Oil can climb beside the stem of a 400 V bushing and leak out at its top. We need a ring that stops it there, 4,000 a year, four to a transformer.

The datum is the flat top of a brass seat washer with a 20.5 bore. Through it stands the stem, 20 in diameter and smooth up to 14 above the datum. A brass cap comes down over both. Its underside has a 90° cone, 31 wide at the mouth, which narrows to a 20.5 bore. A nut drives the cap down until it lands metal to metal on the washer, and the ring must be tight on stem and washer by then.

The oil's pressure reaches 35 kPa in a fault, and there is an estimated vacuum of 28 kPa at -25 °C. The ring goes through drying at 110 °C. After that nobody retightens anything for 25 years.

One ring must seal on two faces at right angles, and the cone is there to push it against both. I have it compression moulded in NBR, which stands up to mineral oil.

The bore is 19.6, so the ring grips the 20 mm stem before the cap is on. It is 26 outside and 4.5 high. Its upper outer edge has a 1.2 chamfer at 45°, which lies flat against the cone instead of meeting it with a sharp corner. The cone touches this chamfer about 0.8 mm before the cap lands, and that last travel squeezes the ring inward and down.

Rubber hardly compresses, so it needs somewhere to go. The ring has 975 mm³ and the space under the cone about 1,125, so it is 87% full. The cap can therefore reach the washer, and the squeeze doesn't depend on how hard the nut is tightened.

The part in CadQuery (millimetres):

```python
"""LV stem seal."""

import cadquery as cq

LV_SEAL_D = 26
LV_SEAL_H = 4.5
LV_SEAL_EDGE = 1.2
LV_STEM_D = 20
SEAL_GRIP = 0.4  # the bore is so much smaller than the stem

stem = LV_STEM_D
outside = LV_SEAL_D
height = LV_SEAL_H
edge = LV_SEAL_EDGE

result = (
    cq.Workplane("XY")
    .circle(outside / 2)
    .extrude(height)
    .faces(">Z")
    .edges()
    .chamfer(edge)
    .faces(">Z")
    .workplane()
    .hole(stem - SEAL_GRIP)
)
```
